Torque from a hydraulic motor must pass into a toothed feed roll, up to 640 N m in either direction. The motor's shaft is 32 mm across and 56 mm long from its shoulder, with a key 10 mm wide and 50 mm long that stands 3 mm proud, and an M8 thread in its end. From that shoulder, the roll's carrying disc, 4.76 mm thick with a 96.2 mm bore, has its outer face at 28.8 mm. A cover lies at 72 mm, held by three M8 screws on a 58 mm circle. A washer 4.76 mm thick and 40 mm across, a 2.5 mm lock washer and a 5.3 mm screw head must fit under the cover. The roll's ribs leave a radius of 54.8 mm free. 300 a year.

The key's flank is the tight spot. At the shaft's surface 640 N m makes 40 kN, and on 3 x 50 mm that is about 267 MPa. S355 carries it and still welds to the disc without trouble, which a harder steel would not.

The hub is turned from bar. A 96 mm seat centres the disc, and a 101.6 mm shoulder at 28.8 mm sets its place before welding. That diameter stays 4 mm inside the ribs.

The 32 mm bore runs 58 mm deep, 2 mm longer than the shaft, so the end screw pulls the hub against the shoulder and not the washer against the shaft. A pocket 42 mm wide and 14 mm deep sinks washers and screw head, 12.6 mm in all, below the cover. The keyway is broached right through, and the cover's three threads are tapped 14 mm deep.

The part in build123d (millimetres):

```python
"""Roll hub."""

import math
from build123d import *

def polar(radius, angle, centre=(0, 0)):
    return (centre[0] + radius * math.cos(math.radians(angle)), centre[1] + radius * math.sin(math.radians(angle)))


T5 = 4.76
COARSE = {3: 0.5, 4: 0.7, 5: 0.8, 6: 1, 8: 1.25, 10: 1.5, 12: 1.75}
MOTOR_SHAFT_D = 32
MOTOR_KEY = (10, 19, 50)
DISC_AT = 94
HUB_D, HUB_AT, HUB_L, HUB_SEAT_D, HUB_POCKET_D, HUB_POCKET, CAP_PCD = 101.6, 70, 72, 96, 42, 14, 58


def outline(corners):
    """A polygon; a third number rounds that corner."""
    with BuildSketch() as sketch:
        Polygon(*[c[:2] for c in corners], align=None)
        for x, y, radius in (c for c in corners if len(c) > 2):
            fillet(sketch.vertices().sort_by_distance((x, y, 0))[0], radius)
    return sketch.sketch


def turned(profile):
    """The half section (radius, z) of a round piece."""
    return Plane.XZ * outline(profile)


def bore(at, along, diameter, depth, point=False):
    """A blind hole, flat or with a drill's point."""
    tip = diameter / 2 / math.tan(math.radians(59)) * point
    section = turned([(0, 0), (diameter / 2, 0), (diameter / 2, depth), (0, depth + tip)])
    revolve(Plane(at, z_dir=along) * section, Axis(at, along), mode=Mode.SUBTRACT)


def tap_drill(diameter, pitch):
    core = diameter - pitch
    return round(core + 0.01, 1) if core <= 13 else round(core * 2) / 2


def tapped(at, along, diameter, depth, pitch=None):
    """A blind tapped hole; its core is drilled three pitches deeper."""
    pitch = pitch or COARSE[diameter]
    bore(at, along, diameter, depth)
    bore(at, along, tap_drill(diameter, pitch), depth + 3 * pitch, point=True)


HUB_STEP = DISC_AT + T5 - HUB_AT
ROLL_HUB = [(MOTOR_SHAFT_D / 2 + 1, 0), (HUB_SEAT_D / 2 - 1, 0), (HUB_SEAT_D / 2, 1), (HUB_SEAT_D / 2, HUB_STEP), (HUB_D / 2, HUB_STEP), (HUB_D / 2, HUB_L - 1), (HUB_D / 2 - 1, HUB_L),
            (HUB_POCKET_D / 2, HUB_L), (HUB_POCKET_D / 2, HUB_L - HUB_POCKET), (MOTOR_SHAFT_D / 2, HUB_L - HUB_POCKET), (MOTOR_SHAFT_D / 2, 1)]
CAP_SCREWS = [polar(CAP_PCD / 2, 20 + 120 * k) for k in range(3)]

with BuildPart() as piece:
    revolve(turned(ROLL_HUB), Axis.Z)
    Box(MOTOR_KEY[1] + 0.3, MOTOR_KEY[0], HUB_L, align=(Align.MIN, Align.CENTER, Align.MIN), mode=Mode.SUBTRACT)  # keyway DIN 6885
    for x, y in CAP_SCREWS:
        tapped((x, y, HUB_L), (0, 0, -1), 8, 14)

result = piece.part
```
